A freezer drawer needs a front wall that joins its floor to its tube plate, hinges a wire handle and shows a card of 65 × 35 mm. Heights are from the drawer's underside: the floor's upper face is at 0.6 mm and the plate's top at 86 mm, and rails pass overhead at 87.9 mm. Tube collars begin 18.7 mm behind the wall's face, and a mesh on the floor 15.8 mm behind it. The floor is flat for 132.6 mm between its folded-up sides. The handle is of 3 mm wire, with legs 107 mm apart and ends that turn in by 16.5 mm; it pivots at 53 mm, and its grip hangs 28 mm lower. The card must stay readable behind it. Frost can call for a 100 N pull, 50 N at each hinge. Nothing may stand more than 12 mm off the face. 3,000 a year are wanted, for use with gloves at -86 °C.

At 3,000 a year a forming tool can pay for itself if it saves loose fittings, so the hinges and card holder are raised from the wall itself. A laser cuts the blank and its slits in 1.2 mm stainless 304; the press then forms the rest.

Two straps, 9.5 mm wide and 88 mm apart, are lanced into V-shaped loops. They stand 4.5 mm off the face and leave 0.3 mm round the wire. The handle's ends pass through and lie on the wall on both sides. Whether the loops bear 50 N each without lasting bend is to be tested.

Three lips step up to leave 0.6 mm for the card, which drops in from above. They lie between the handle's legs and above its hanging grip. The slits end in round holes against tearing.

The wall is 131 mm wide. Both edges turn back 15 mm, one onto the floor and one over the plate, for spot welds. The top edge passes 0.7 mm under the rails.

The part in CadQuery (millimetres):

```python
"""Front. Lies face up, x across the drawer and y up it; its turned edges lap the tray and the hole plate."""

from math import cos, radians, tan
import cadquery as cq

PANEL_T, FRONT_T = 0.6, 1.2  # the drawer's floor; this wall
PLATE_Z = 86  # top of the hole plate, from the drawer's underside
WALL_W, WALL_LIP = 131, 15
PIVOT_Z = 53
LOOP_PITCH, LOOP_W, LOOP_L, LOOP_ANGLE = 88, 9.5, 16, 40
LOOP_PLAY = 0.3
LOOP_SHEAR = 0.1  # the lanced edges stand apart
WIRE = 3
CARD_W, CARD_Z, CARD_H = 71, 26.5, 35
CARD_LIP, CARD_CORNER = 9, 5
CARD_STEP = FRONT_T + 0.6  # room for the card
CARD_SLIT, MITRE_W = 1.5, 2.5
STANDING = (True, False, True)


def strip(plane, corners, t, radius=None):
    """Section of a folded sheet, from the corners of its middle line."""
    radius = radius or 1.5 * t
    points = [cq.Vector(*corner) for corner in corners]
    runs = [(b - a).normalized() for a, b in zip(points, points[1:])]

    # points along the middle line, each with its direction; three to a bend
    trace = [(points[0], runs[0])]
    for corner, a, b in zip(points[1:], runs, runs[1:]):
        half = a.getAngle(b) / 2
        setback = radius * tan(half)
        inward = (b - a).normalized() * (radius / cos(half) - radius)
        trace += [
            (corner - a * setback, a),
            (corner + inward, (a + b).normalized()),
            (corner + b * setback, b),
        ]
    trace.append((points[-1], runs[-1]))

    left = [(p.x - d.y * t / 2, p.y + d.x * t / 2) for p, d in trace]
    right = [(p.x + d.y * t / 2, p.y - d.x * t / 2) for p, d in trace]
    section = cq.Workplane(plane).moveTo(*right[0])
    for side in (left, right[::-1]):
        section = section.lineTo(*side[0])
        for i in range(1, len(side) - 1, 3):
            section = section.lineTo(*side[i]).threePointArc(side[i + 1], side[i + 2])
        if side is left:
            section = section.lineTo(*side[-1])
    return section.close()


def card_frame(margin=0):
    """The label holder's three sides in one, with a margin inside and above."""
    height = CARD_H + margin
    window = (
        cq.Workplane()
        .box(CARD_W - 2 * (CARD_LIP + margin), height, 2 * CARD_STEP, centered=STANDING)
        .translate((0, CARD_Z + CARD_LIP + margin, 0))
    )
    return (
        cq.Workplane()
        .box(CARD_W, height, 2 * CARD_STEP, centered=STANDING)
        .translate((0, CARD_Z, 0))
        .cut(window)
        .edges("|Z and >Y")
        .filter(lambda e: abs(e.Center().x) < CARD_W / 2 - 1)
        .fillet(CARD_CORNER + margin)
    )


def lip_plans():
    """Blocks with the outlines of the label holder's left, lower and right lip."""
    plan = card_frame()
    for side in (-1, 1):
        mitre = (
            cq.Workplane()
            .box(MITRE_W, 4 * CARD_LIP, 2 * CARD_STEP)
            .rotate((0, 0, 0), (0, 0, 1), side * 45)
            .translate((side * CARD_W / 2, CARD_Z, 0))
        )
        plan = plan.cut(mitre)
    return sorted(plan.solids().vals(), key=lambda s: s.Center().x)


def card_slit():
    """What is cut away for the lips and round them; its ends are round against tearing."""
    inset = MITRE_W / 2 * cos(radians(45))
    upper_ends = (
        cq.Workplane()
        .pushPoints([(side * CARD_W / 2, CARD_Z + CARD_H + CARD_SLIT / 2) for side in (-1, 1)])
        .circle(CARD_SLIT / 2)
        .extrude(CARD_STEP, both=True)
    )
    lower_ends = (
        cq.Workplane()
        .pushPoints([(side * (CARD_W / 2 - inset), CARD_Z + inset) for side in (-1, 1)])
        .circle(MITRE_W / 2)
        .extrude(CARD_STEP, both=True)
    )
    return card_frame(CARD_SLIT).union(upper_ends).union(lower_ends)


def raised_lip(plan, root, turn):
    """A lip steps up at 45 degrees near its root and runs on flat."""
    low, high = -FRONT_T / 2, CARD_STEP - FRONT_T / 2
    return (
        strip("XZ", [(0, low), (FRONT_T, low), (FRONT_T + CARD_STEP, high), (CARD_LIP, high)], FRONT_T)
        .extrude(CARD_W, both=True)
        .rotate((0, 0, 0), (0, 0, 1), turn)
        .translate(root)
        .intersect(cq.Workplane(obj=plan))
    )


def raised_loop():
    """A strap raised to a V; the bail's end passes under its peak and lies on the wall at both sides."""
    low, seat = -FRONT_T / 2, WIRE / 2 + LOOP_PLAY + FRONT_T / 2
    peak = WIRE / 2 + seat / cos(radians(LOOP_ANGLE))
    foot = (peak - low) / tan(radians(LOOP_ANGLE))
    corners = [(-LOOP_L / 2, low), (-foot, low), (0, peak), (foot, low), (LOOP_L / 2, low)]
    return strip("YZ", corners, FRONT_T, seat).extrude(LOOP_W / 2, both=True)


foot, top, wall = PANEL_T + FRONT_T / 2, PLATE_Z + FRONT_T / 2, -FRONT_T / 2
roots = [((-CARD_W / 2, CARD_Z, 0), 0), ((0, CARD_Z, 0), 90), ((CARD_W / 2, CARD_Z, 0), 180)]
loop_places = [(-LOOP_PITCH / 2, PIVOT_Z, 0), (LOOP_PITCH / 2, PIVOT_Z, 0)]

front = strip(
    "YZ", [(foot, -WALL_LIP), (foot, wall), (top, wall), (top, -WALL_LIP)], FRONT_T
).extrude(WALL_W / 2, both=True)
front = front.cut(card_slit())
for place in loop_places:
    opening = cq.Workplane().box(LOOP_W + 2 * LOOP_SHEAR, LOOP_L, 4 * FRONT_T).translate(place)
    front = front.cut(opening)
for place in loop_places:
    front = front.union(raised_loop().translate(place))
for plan, (root, turn) in zip(lip_plans(), roots):
    front = front.union(raised_lip(plan, root, turn))

result = front
```
